A drop leg hangs from a sprayer boom on a 16 mm steel rod, and this part guides the rod so that it can slide and turn until two M8 screws press it against the far wall. Taking the part's centre as datum, the screws run in welded-on hexagonal bosses (13 mm across flats, 12 mm long) at 40 mm above and below, on one side. Two more such bosses sit opposite them and carry the boom studs. A bent saddle is welded across the outer faces of those two, and its back, 10.8 mm behind these faces, must touch and be welded to this part as well. The rod brings in up to 52 N m of bending. The part works outdoors among mud and fertiliser, and 3,000 are needed a year.

Everything around this part is welded on, so I want plain weldable steel, and half-inch pipe in S235, 21.3 x 2.6 mm, is close to size. Its 16.1 mm bore is drilled out to 16.5 after welding, which removes distortion and leaves 0.5 mm of play over the rod.

Each boss gets a spot face 15.5 mm across, enough for the 15 mm corners of its hexagon. It is 1.2 mm deep: the 12 mm boss then stands 10.8 mm proud of the pipe, which is just what lets the saddle's back touch. About 1.2 mm of wall is left along the middle of each face. On the screw side, 9 mm holes let the M8 screws through to the rod.

A length of 110 mm leaves 7 mm of full pipe beyond the spot faces. Over the 80 mm between the screws, 52 N m is a pair of forces of 0.65 kN. The open ends drain the zinc bath.

The part in FreeCAD (millimetres):

```python
"""Sleeve."""

import FreeCAD as App
import Part
from FreeCAD import Vector

M8_CLEAR = 9
PIPE_D = 21.3
ROD_D = 16
SLEEVE_L = 110
SLEEVE_BORE = ROD_D + 0.5
BOSS_PITCH = 80
SEAT_D, SEAT_DEPTH = 15.5, 1.2  # a spot face places each boss and holds it square for welding
SEAT_R = PIPE_D / 2 - SEAT_DEPTH
SEATS = [Vector(0, 0, side * BOSS_PITCH / 2) for side in (1, -1)]  # in the sleeve

seats = [
    Part.makeCylinder(SEAT_D / 2, SEAT_DEPTH + 1, seat + Vector(side * SEAT_R, 0, 0), Vector(side, 0, 0))
    for seat in SEATS
    for side in (1, -1)
]
bolt_holes = [Part.makeCylinder(M8_CLEAR / 2, SEAT_R, seat, Vector(-1, 0, 0)) for seat in SEATS]

bottom = Vector(0, 0, -SLEEVE_L / 2)
sleeve = Part.makeCylinder(PIPE_D / 2, SLEEVE_L, bottom)
sleeve = sleeve.cut(Part.makeCylinder(SLEEVE_BORE / 2, SLEEVE_L, bottom))
for tool in seats + bolt_holes:
    sleeve = sleeve.cut(tool)

result = sleeve.removeSplitter()
Part.show(result)
```
